A robot that backs onto its charging dock touches it with two level contacts, of which this is one; each carries 6 A. It lies on the face of a 3 mm insulating plate, 118 × 50 mm, with its centre line 16 mm from the plate's middle. M4 screws come through the plate from behind at 28 mm to each side of the centre and reach 5 mm past its face. At the centre, an M4 screw clamps a cable lug through an 8 mm metal sleeve and reaches 4.2 mm past the face. The dock's sprung contacts press and rub on the front at every docking, so nothing may stand out there. The yearly number is 3,000.

The bar needs good conduction, three threads and a flat front. C360 brass gives all three, and it comes as flat bar, so each piece is just sawn off, drilled and tapped.

It is 110 mm long, which forgives a robot that docks off-centre and still fits the 118 mm plate. At 12 mm high it leaves 20 mm between the two bars, so a dock contact out of line is less likely to bridge them. The thickness is 6 mm. The fixing screws use 5 mm of it, about seven turns of M4 thread, but a 5 mm bar would leave nothing in hand at the front: an 8 mm screw may be 0.29 mm too long, and its tip would then stand out by as much under the dock's contacts. The sixth millimetre keeps the tip of even such a screw about 0.7 mm below the front.

The three threads are on the centre line at 0 and ±28 mm. The middle one is kept for the cable, so the lug's sleeve bears directly on the bar and the current does not depend on the fixing screws. The bar is tumbled and nickel-plated against tarnish and wear.

The part in build123d (millimetres):

```python
"""Contact bar."""

from build123d import *

BAR = (110, 12, 6)  # thick enough to keep the tips of the fixing screws below the front
BAR_SCREWS = 56
UP = (Align.CENTER, Align.CENTER, Align.MIN)
CUT = Mode.SUBTRACT


def pad(plane, points, size, height, taper=0, radius=0, mode=Mode.ADD):
    """Round (size is a diameter) or rectangular bosses, pockets or holes, grown from a plane."""
    with BuildSketch(plane) as outline:
        with Locations(*points):
            if not isinstance(size, tuple):
                Circle(size / 2)
            elif radius >= min(size) / 2:
                SlotOverall(max(size), min(size), rotation=90 * (size[1] > size[0]))
            elif radius:
                RectangleRounded(*size, radius)
            else:
                Rectangle(*size)
    return extrude(outline.sketch, height, dir=plane.z_dir, taper=taper, mode=mode)


def bore(plane, points, size, depth, radius=0):
    """Holes or windows that run from a plane along its normal."""
    pad(plane, points, size, depth, radius=radius, mode=CUT)


BAR_HOLES = [(k * BAR_SCREWS / 2, 0) for k in (-1, 0, 1)]

with BuildPart() as bar:
    Box(*BAR, align=UP)
    bore(Plane.XY, BAR_HOLES, 4, BAR[2])

result = bar.part
```
